In a pocket cigar cutter, a blade is pushed open by two long, thin coil springs, and each needs something to run on. Two of these parts per cutter make 100,000 a year. Distances are from the inner face of the zinc end wall where the spring seats.

- The wall is 2.6 mm thick with a 2.05 mm hole. The part goes in from outside and stays there for good, without standing out.
- The spring is 45.5 mm long when free, 2.74 mm inside, and works between 15 and 37.5 mm.
- Next comes a lug on the blade, with a 2.3 mm bore, sliding 22.5 mm.
- A polyurethane tube with a 1.9 mm bore follows, from 41.5 to 48 mm, where the channel ends. The part must thread itself into it, and the lug must never come off.
- Sweat and moist tobacco get in.

A free spring that is 45 mm long and about 3 mm across buckles, so the pin supports it over the whole length. Wire of 2 mm leaves 0.37 mm around it inside the coil, passes the 2.05 mm hole, and fits tightly in the 1.9 mm buffer.

The pin runs 47.7 mm from the wall, through nearly all of the buffer and 0.3 mm short of the channel's end, so it can't jam there before its head is home. A 0.4 mm chamfer brings the tip down to 1.2 mm, which finds the buffer's bore.

The head is only a slight swelling: 2.15 mm across, knurled and 2.4 mm long. It presses into the 2.05 mm hole and ends below the wall's outer face. The spring bears on the wall around the hole, so the press fit doesn't carry its force.

At 100,000 a year this is a cold heading job, in one blow from stainless 304 wire, which also settles the corrosion.

The model, in CadQuery:

```python
"""Upper guide pin."""

import cadquery as cq

UP, DOWN = 1, -1  # the way a blade leaves the housing
bed_end = 23.8
stroke = {UP: 22.5, DOWN: 11}
opening_spring = dict(wire=0.33, outer=3.4, active_coils=33, free_length=45.5, fitted_length=15)
pin_d = 2
pin_head_d = 2.15
pin_head_l = 2.4
pin_point = 0.4
lug_l = 4
buffer_l = 6.5
lug_y = opening_spring["fitted_length"] + lug_l / 2 - bed_end
lane_end = {way: lug_y + lug_l / 2 + stroke[way] + buffer_l for way in stroke}
pin_l = {way: bed_end + end - 0.3 for way, end in lane_end.items()}
way = UP

head = (
    cq.Workplane("XY")
    .circle(pin_head_d / 2)
    .extrude(-pin_head_l)
    .edges("%CIRCLE")
    .chamfer((pin_head_d - pin_d) / 2)
)
pin = (
    cq.Workplane("XY")
    .circle(pin_d / 2)
    .extrude(pin_l[way])
    .faces(">Z")
    .edges()
    .chamfer(pin_point)
    .union(head)
)

result = pin
```
